Four levers carry the lid of a vacuum packer from one station to the other, swinging through 124°. Design the lever; 2400 a year.

At one end it sits on a shaft end of 20 mm diameter, 11.5 mm long, against a 25 mm shoulder. A 6 × 6 × 12 key stands 2.5 mm out of the shaft, toward the lid end. A separate half hub, 42 wide, closes the far side of the shaft; its two M6 screws lie 15 mm either side of the axis, 6 mm from the shoulder, and reach 13 mm past the axis. A cap of 38 mm diameter, held by an M6 screw in the shaft's end, draws lever and half hub against the shoulder. At 265 mm from the shaft, a 10 × 30 × 9 ball bearing takes the lid's pin, flush with the outer face.

The lid puts up to 60 N across the lever, and about 350 N along it as vacuum settles the gasket. When the lid is levelled, each lever must be able to settle about half a millimetre at the bearing before it is tightened. It is in full view and wiped daily.

The loads are small: 60 N × 265 mm on a 12 × 42 mm section gives 4.5 MPa, and about 6.3 MPa where bore and threads weaken it. The interfaces set the sizes.

Twelve millimetres of thickness takes the 9 mm bearing and leaves a 3 mm shoulder behind it, with a 25 mm opening. It also stands 0.5 mm past the shaft's end. The width of 42 mm matches the half hub and leaves 6 mm around the bearing.

The hub is split at the shaft, with a half bore of 20 mm and two blind M6 threads 15 mm deep in the split face. That face stands 0.5 mm off the axis, so the screws grip the shaft before the halves meet. The keyway is 6.06 mm wide; that play lets the lever settle 0.6 mm up or down at the bearing.

The lever is laser-cut from 304 plate. Half bore and bearing seat are then machined in one set-up, which keeps the 265 mm centres alike on all four. Polishing suits the daily wiping.

The part in build123d (millimetres):

```python
"""Arm."""

from build123d import *

SHAFT_END_D = 20
ARM_L = 265
ARM_W = 42
ARM_T = 12
CLAMP_GAP = 0.5
CLAMP_EDGE = 6
CLAMP_THREAD_L, CHAMFER = 15, 0.5
EYE_BEARING = (10, 30, 9)  # 6200
EYE_SEAT_D, EYE_SHOULDER_D = EYE_BEARING[1] - 0.02, 25  # N7
ARM_KEY = (6, 6, 3.5, 2.8)
ARM_KEYWAY = (ARM_KEY[0] + 0.06, *ARM_KEY[1:])
M6 = (6, 1)
RIGHT = (1, 0, 0)
LEFT = (-1, 0, 0)
REAR = (0, 1, 0)
UP = (0, 0, 1)
ON_BASE = (Align.CENTER, Align.CENTER, Align.MIN)
CUT = Mode.SUBTRACT
BOTH = (-1, 1)


def at(origin, up=UP, right=None):
    """A place whose z points along up and whose x points along right."""
    return Location(Plane(origin, x_dir=right or (REAR if tuple(up) in (RIGHT, LEFT) else RIGHT), z_dir=up))


def block(xs, ys, zs, mode=Mode.ADD):
    """A box between two values on each axis."""
    with Locations((min(xs), min(ys), min(zs))):
        Box(*(abs(b - a) for a, b in (xs, ys, zs)), align=Align.MIN, mode=mode)


def boss(diameter, length, starts=((0, 0, 0),), way=UP, mode=Mode.ADD):
    """Cylinders from each start along way."""
    with Locations(*(at(start, way) for start in starts)):
        Cylinder(diameter / 2, length, align=ON_BASE, mode=mode)


def drill(diameter, depth, starts=((0, 0, 0),), way=UP):
    boss(diameter, depth, starts, way, CUT)


def tap(diameter, pitch, depth, starts, way):
    """Blind threads, drilled three pitches deeper."""
    drill(diameter, depth, starts, way)
    drill(round(diameter - pitch, 1), depth + 3 * pitch, starts, way)


def profile(points, plane=Plane.XY):
    """A closed outline; a third number rounds that corner."""
    with BuildSketch(plane) as outline:
        flat = [p[:2] for p in points]
        clockwise = sum((b[0] - a[0]) * (b[1] + a[1]) for a, b in zip(flat, flat[1:] + flat[:1])) > 0
        Polygon(*(flat[::-1] if clockwise else flat), align=None)
        for x, y, radius in (p for p in points if len(p) == 3):
            fillet(outline.vertices().sort_by_distance((x, y, 0))[0], radius)
    return outline.sketch


def clamp_holes(width, x):
    return [(x, s * (width / 2 - CLAMP_EDGE), ARM_T / 2) for s in BOTH]


def split_hub(width, bore, key=None):
    """Half bore, keyway and the two M6 threads of a lever that is clamped on a shaft."""
    drill(bore, ARM_T)
    if key:
        block((0, bore / 2 + key[3]), (-key[0] / 2, key[0] / 2), (0, ARM_T), CUT)
    tap(*M6, CLAMP_THREAD_L, clamp_holes(width, CLAMP_GAP), RIGHT)


with BuildPart() as part:
    extrude(profile([(CLAMP_GAP, -ARM_W / 2), (ARM_L + ARM_W / 2, -ARM_W / 2, 1), (ARM_L + ARM_W / 2, ARM_W / 2, 1), (CLAMP_GAP, ARM_W / 2)]), ARM_T)
    split_hub(ARM_W, SHAFT_END_D, ARM_KEYWAY)
    with Locations((ARM_L, 0, ARM_T)):  # seat of the 6200
        CounterSinkHole(EYE_SEAT_D / 2, EYE_SEAT_D / 2 + CHAMFER, EYE_BEARING[2], 90)
    drill(EYE_SHOULDER_D, ARM_T, [(ARM_L, 0)])

result = part.part
```
